The first bone of a robot's finger: it swings at the knuckle, carries the fingertip, and lets a link pass through it that curls the tip. Datum is the knuckle's axis, y toward the gripped object, z toward the tip.

- It runs in a fork 12.4 mm wide, on a fixed 2 mm pin at (0, 0), through 80 degrees.
- A toothed segment, 6 mm wide with 7 mm pitch radius, drives it through two 2 mm pins at (-3.9, -1.0) and (-1.7, -3.6). The rack meets the teeth at y = -7 with up to 100 N.
- Fingertip: a 6.2 mm tongue on a 2 mm pin at (0, 38).
- Link: 1.5 mm thick, with 4.2 mm eyes. It crosses from (4.6, -3.9) to (-4.6, 34.1) with the finger straight. Its first end turns on a fixed 2 mm pin right across the fork, which the cheeks must clear through the whole swing.
- A rubber pad, 10 x 14 mm, is bonded on at y = 7, with its middle at z = 21.
- Quantity: 600 a year.

Segment, link and tongue all work in the middle plane, so the bone is two cheeks with a 6.6 mm slot between them. At 12 mm overall it runs in its fork with 0.2 mm on each side, and each cheek is 2.7 mm thick.

A web 1.7 mm thick joins the cheeks at the back, but only from z = 9 to 24. Nearer the knuckle the segment must reach through to its rack, and further out the link's eye and the curling tip need the room. The front stays open for the crossing link; the pad bridges the slot and sticks to both cheeks.

The knuckle hole is 2.1 mm and turns on its pin. The other three are reamed to 2.03 mm and bonded. The segment clears the knuckle pin, so its own two pins, 3.4 mm apart, carry the whole force of the teeth. At the peak of 0.7 N m, with teeth of 20 degrees pressure angle and the finger straight, the worse one takes about 200 N, or 18 MPa on the cheeks. That suits 6061, milled from three sides, with its long edges rounded by 1.5 mm and anodised.

CAD program (CadQuery, mm):

```python
"""Phalanx."""

import math
import cadquery as cq

BONDED = 0.03  # a hole is reamed so much over for retaining compound
PHALANX, FINGER_W, FINGER_SLOT, PIN = 38, 12, 6.6, 2
CURL = 80
SEGMENT_SPARE = 15
SEGMENT_PIN_R = 4
SEGMENT_PINS = [(-SEGMENT_PIN_R * math.cos(math.radians(a)), -SEGMENT_PIN_R * math.sin(math.radians(a))) for a in (SEGMENT_SPARE, CURL - SEGMENT_SPARE)]


def block(x0, x1, y0, y1, z0, z1):
    return cq.Workplane("XY").box(x1 - x0, y1 - y0, z1 - z0).translate(((x0 + x1) / 2, (y0 + y1) / 2, (z0 + z1) / 2))


def across(points, d):
    """Pins through a finger's sides at (y, z) points."""
    return cq.Workplane("YZ").pushPoints(points).circle(d / 2).extrude(FINGER_W / 2, both=True)


# side profile: y, z and the radius of each corner
profile = [(-8.2, -7, 5), (1.6, -7, 3), (3.3, -1, 6), (3, 6, 3.2), (7, 12, 4), (7, PHALANX + 7, 7.4), (-8.2, PHALANX + 7, 7.4)]

piece = cq.Workplane("YZ").polyline([p[:2] for p in profile]).close().extrude(FINGER_W / 2, both=True)
for y, z, radius in profile:
    piece = piece.edges("|X").edges(cq.selectors.NearestToPointSelector((0, y, z))).fillet(radius)
piece = piece.faces("|X").edges().fillet(1.5)

piece = piece.cut(block(-FINGER_SLOT / 2, FINGER_SLOT / 2, -6.5, 10, -12, 50))
for z0, z1 in ((-16, 9), (24, 52)):
    piece = piece.cut(block(-FINGER_SLOT / 2, FINGER_SLOT / 2, -10, 10, z0, z1).edges("|Y").fillet(3.2))

piece = piece.cut(across([*SEGMENT_PINS, (0, PHALANX)], PIN + BONDED))
piece = piece.cut(across([(0, 0)], PIN + 0.1))

result = piece
```
